Two of these join a foot lever's hub assembly, inside a cabinet, to a tread stirrup outside. Distances run forward from the lever's pivot. 600 a year.

- Inside: the bar lies against the outer face of a steel cheek, 48 mm high, that reaches 110 mm forward. The hub, 30 mm in diameter, crosses the bar's line at the pivot.
- It passes through a slot 36 mm wide in the front panel.
- Outside: the stirrup's square tubes, 26 mm inside with a 2 mm wall, slide over it from 244 mm on. Two M8 × 25 bolts at 260 and 312 mm come from below, through a 4 mm washer and the tube's wall. Nothing can be held inside the tube.
- A stamp of 800 N lands 551 mm out, normally shared by both bars but sometimes over one.

No nut can be held inside the tube, so the bar must carry the threads, and that calls for a solid section. I take 25 mm drawn square bar in S235 with 2 mm corner radii. It slides into the 26 mm tube without machining.

Half of an 800 N stamp, 441 mm beyond the cheek's end, bends the bar with 176 Nm, or about 68 MPa. With the foot over one bar it is twice that, still below the steel's 235 MPa yield.

The bar is 300 mm long. It starts 25 mm from the pivot, 10 mm clear of the hub, and overlaps the cheek by 85 mm for the weld. It ends 325 mm out, which puts 81 mm inside the tube.

Two M8 holes are tapped right through, 235 and 287 mm from the rear end. The bolts engage 19 mm of thread.

The model, in OpenSCAD:

```openscad
// Pedal bar. Its rear end, 25 mm forward of the lever's pivot, is at y = 0; forward is -y.

$fn = 96;

BAR = 25;
BAR_R = 2;
BAR_FROM = 25;
BAR_L = 300;
TUBE_FROM = 244;
PEDAL_BOLTS_AT = [16, 68];

BAR_BOLTS = [for (at = PEDAL_BOLTS_AT) [0, BAR_FROM - TUBE_FROM - at]];

eps = 0.01;

difference() {
    rotate([90, 0, 0])
        linear_extrude(BAR_L)
            offset(r = BAR_R)
                square(BAR - 2 * BAR_R, center = true);

    for (p = BAR_BOLTS)
        translate(p)
            cylinder(d = 8, h = BAR + 2 * eps, center = true);
}
```
